Two halves of a table tennis table meet edge to edge, and a spring clamp at each end of the net grips both from the side. We need the piece that spreads the clamp's upward push over the undersides of the two 16 mm painted boards.

It sits on a lever, a steel channel 24 mm wide over its two 1.5 mm flanges. Their upper edges are level and run from about 2 mm outside the table's edge to 26 mm inside it, centred on the joint. A rubber pad will be glued to its upper face. The push is 165 N, centred 14 mm inside the table's edge. The frames under the boards, with their end plugs, leave a gap of 32 mm on either side of the joint, and the piece has to swing down off the boards with the lever, then come out sideways through that gap with the clamp. It should bear equally on both halves. Dry indoor use, 10,000 a year.

A flat plate is enough. It is blanked from 2 mm S235, welded to the edges of the lever's flanges and powder coated together with the lever.

It is 50 mm wide, so it laps each board by 25 mm and leaves 7 mm to the frame's plugs on either side. Its 20 mm length covers 4 to 24 mm inside the table's edge, which centres it on the push and keeps it on the flanges. Over that area the 165 N comes to about 0.17 MPa, gentle on painted board.

The plate overhangs the lever by 13 mm each side. With the push spread evenly, that is 3.3 N/mm x 13² / 2 = 279 Nmm, or 21 MPa in 2 mm sheet, so it stays flat and the outer parts press too. The corners are rounded to 4 mm, since hands reach in here.

CAD program (FreeCAD, mm):

```python
"""Jaw plate."""

import FreeCAD as App
import Part
from FreeCAD import Vector

PLATE_W = 50
PLATE_T = 2
PLATE_R = 4
JAW_PLATE_L = 20

plate = Part.makeBox(
    JAW_PLATE_L, PLATE_W, PLATE_T, Vector(-JAW_PLATE_L / 2, -PLATE_W / 2, 0)
)
corners = [
    e for e in plate.Edges
    if abs(e.Vertexes[0].Z - e.Vertexes[-1].Z) > PLATE_T / 2
]
result = plate.makeFillet(PLATE_R, corners)

Part.show(result)
```
